Six short air cylinders raise a table's lift frame, and between each piston rod and the frame goes a plate that passes on up to 1870 N upward and 1680 N downward. The rod is 20 mm thick with flats 17 mm apart and an M10 thread in its end, and stands 27 mm out of a 75 mm square cylinder when down; the frame's underside is then 35 mm over the cylinder, has M6 threads at 130 × 45 mm round the rod's axis, and is lowered on after the plates are on their rods, while 25 mm must stay free over the cylinder for a finger. The cylinders don't keep step, so one end of the frame may lead by 10 mm over 2400 mm without jamming the rods; 240 plates are needed a year.

The finger gap leaves 35 - 25 = 10 mm for this plate, and the rod's fixing has to fit inside that.

The rod must not be clamped, or a tilting frame would bend it. A shoulder screw, 13 mm thick and 3 mm long under its head, goes through a 14 mm hole in a web only 2.5 mm thick. The rod can thus shift 0.5 mm to each side and has 0.5 mm of play lengthwise. The web bears 1870 / (π × 22 × 2.5) = 11 N/mm² in shear.

Underneath, a slot 18 mm wide and 2 mm deep takes the rod's flats and stops it turning while the screw is tightened. On top, a recess 22 mm across and 5.5 mm deep sinks the 4.6 mm head below the frame.

The plate is 155 × 75 mm. Its 7 mm holes, 130 mm apart, lie clear of the cylinder, so the screws go in from below.

S235 plate is laser cut, then slot and recess are milled. Tumbling and blackening follow.

The part in FreeCAD (millimetres):

```python
"""Rod plate."""

import FreeCAD as App
import Part
from FreeCAD import Vector

SIDES = (-1, 1)  # to each side of the rod's axis, along x and y
WIDE = {5: 6, 6: 7, 10: 12}  # clearance holes between weldments
ROD_SOCKET = (40, 18, 2)  # takes the rod's flats, and holds it while its screw is tightened
ROD_PLATE, ROD_PLATE_HOLES = (155, 75, 10), (130, 45)
ROD_SCREW_HEAD = (20, 4.6)
ROD_SCREW_SHOULDER = (13, 3)
ROD_FLOAT, ROD_HOLE = 0.5, 14  # six cylinders don't keep step: each rod can tilt and shift in its plate
ROD_RECESS = (ROD_SCREW_HEAD[0] + 2, ROD_PLATE[2] - ROD_SOCKET[2] - ROD_SCREW_SHOULDER[1] + ROD_FLOAT)


def corners(a, b):
    return [(s * a / 2, t * b / 2) for s in SIDES for t in SIDES]


def slot(length, width, depth):
    """A round-ended slot along x, up from z = 0."""
    r = width / 2
    x = length / 2 - r
    outline = [
        Part.LineSegment(Vector(-x, -r, 0), Vector(x, -r, 0)),
        Part.Arc(Vector(x, -r, 0), Vector(x + r, 0, 0), Vector(x, r, 0)),
        Part.LineSegment(Vector(x, r, 0), Vector(-x, r, 0)),
        Part.Arc(Vector(-x, r, 0), Vector(-x - r, 0, 0), Vector(-x, -r, 0)),
    ]
    wire = Part.Wire([c.toShape() for c in outline])
    return Part.Face(wire).extrude(Vector(0, 0, depth))


def lift_plate(thickness):
    length, width = ROD_PLATE[:2]
    plate = Part.makeBox(length, width, thickness, Vector(-length / 2, -width / 2, 0))
    upright = [e for e in plate.Edges if abs(e.CenterOfMass.z - thickness / 2) < 0.01]
    plate = plate.makeFillet(4, upright)
    holes = [Part.makeCylinder(WIDE[6] / 2, thickness + 2, Vector(x, y, -1)) for x, y in corners(*ROD_PLATE_HOLES)]
    return plate.cut(holes)


plate = lift_plate(ROD_PLATE[2])
plate = plate.cut(slot(*ROD_SOCKET))
plate = plate.cut(Part.makeCylinder(ROD_HOLE / 2, ROD_PLATE[2] + 2, Vector(0, 0, -1)))
plate = plate.cut(Part.makeCylinder(ROD_RECESS[0] / 2, ROD_RECESS[1], Vector(0, 0, ROD_PLATE[2] - ROD_RECESS[1])))

result = plate.removeSplitter()
Part.show(result)
```
